Inside a robot's hollow plastic head, two lit eye boards sit on a small plate behind the visor. This part holds that plate. It also backs up the head's thin floor where the neck is screwed on from below.

Measured from the neck's axis and the floor's inner face:
- Floor: 3 mm nylon with a 28 mm hole for leads. The shell's wall begins 78 mm ahead and 35 mm behind, and bulges outward as it rises.
- Neck: four M4 screws from below on a 50 mm circle, at 45 degrees to straight ahead. Each may pull 85 N.
- Eye plate: its back lies 91 mm ahead, held by two M4 screws from the front, 16 mm apart and 92 mm up.
- The part must go in through the visor's opening, 117 high and 214 wide.
- 120 a year, dry.

The eye plate stands 91 mm ahead, but the floor ends at 78 mm, so a plain right-angled bracket would run into the shell. I bend the strip twice instead. It leaves the floor 55 mm ahead at 60 degrees, follows the bulge of the wall, and then turns upright for the eye plate.

It is 2 mm steel sheet, laser-cut, bent and zinc plated. The foot is a disc of 64 mm with its two sides cut flat, 60 mm across, which spreads the screws' pull over the nylon and stays clear of the wall behind. It has the same 28 mm hole for the leads. From there a strip 34 mm wide is stiff enough for two small boards.

Nobody can hold a nut inside the closed head, so all six threads are clinch nuts: four in the foot and two in the upright. The whole piece is just over 100 mm high and passes through the visor's opening.

CAD program (CadQuery, mm):

```python
"""Head bracket.

Ahead is -x and up is +z. The neck's axis stands at x = 11 and the floor's inner face lies at z = -1, as z = 0 is the middle of the foot's sheet.
The heights in HEAD_FLOOR and EYE_PLATE_SCREWS count from the head's middle, which is at z = 117.
"""

import math
import cadquery as cq

SIDES = LEFT, RIGHT = -1, 1
CLINCH = {3: (4.2, 6.3, 1.5), 4: (5.4, 7.9, 2), 5: (6.4, 8.7, 2), 6: (8.7, 11, 4)}  # self-clinching nuts by thread: hole, body, height
NUT_HOLE = {size: nut[0] for size, nut in CLINCH.items()}
SHELL = 3
HEAD_AT = (-1, 0, 1516)
HEAD_FLOOR = -121  # the seat for the neck
NECK_D = 70
NECK_BORE = 28
NECK_SCREWS = 50
HEAD_BRACKET = [(44, 0), (-44, 0), (-79, 61), (-79, 101)]  # mid-line of the sheet
EYE_PLATE_SCREWS = (16, -26)
PLATE = 2
MAST_X = 10


def folded(points, thickness, width):
    """A sheet that is bent up from the floor to the upright, to one thickness of inner radius, along this mid-line."""
    (x0, z0), (x1, z1), (x2, z2), (x3, z3) = points
    half = thickness / 2
    slope = math.atan2(z2 - z1, x1 - x2)
    low = half * math.tan(slope / 2)
    high = half * math.tan((math.pi / 2 - slope) / 2)
    inner = [(x0, z0 + half), (x1 + low, z1 + half), (x2 + half, z2 + high), (x3 + half, z3)]
    outer = [(x0, z0 - half), (x1 - low, z1 - half), (x2 - half, z2 - high), (x3 - half, z3)]
    sheet = cq.Workplane("XZ").polyline(inner + outer[::-1]).close().extrude(width / 2, both=True)
    for corners, radius in ((inner[1:3], thickness), (outer[1:3], 2 * thickness)):
        for x, z in corners:
            sheet = sheet.edges("|Y").edges(cq.selectors.NearestToPointSelector((x, 0, z))).fillet(radius)
    return sheet


NECK_AT = (MAST_X - HEAD_AT[0], 0)
HEAD_BRACKET_Z = HEAD_FLOOR + SHELL + PLATE / 2
EYE_PLANE = cq.Plane((HEAD_BRACKET[-1][0] - PLATE / 2, 0, 0), (0, -1, 0), (-1, 0, 0))
EYE_PLATE_HOLES = [(s * EYE_PLATE_SCREWS[0] / 2, EYE_PLATE_SCREWS[1]) for s in SIDES]

footprint = (
    cq.Workplane("XY", origin=(NECK_AT[0], 0, -5))
    .circle(NECK_D / 2 - 3)
    .extrude(120)
    .center(-50, 0)
    .rect(100, 34)
    .extrude(120)
)

bracket = (
    folded(HEAD_BRACKET, PLATE, 60)
    .intersect(footprint)
    .copyWorkplane(cq.Workplane("XY", origin=(*NECK_AT, PLATE)))
    .hole(NECK_BORE)
    .copyWorkplane(cq.Workplane("XY", origin=(*NECK_AT, PLATE)))
    .polarArray(NECK_SCREWS / 2, 45, 360, 4)
    .hole(NUT_HOLE[4])
    .copyWorkplane(cq.Workplane(EYE_PLANE))
    .pushPoints([(x, y - HEAD_BRACKET_Z) for x, y in EYE_PLATE_HOLES])
    .hole(NUT_HOLE[4])
)

result = bracket
```
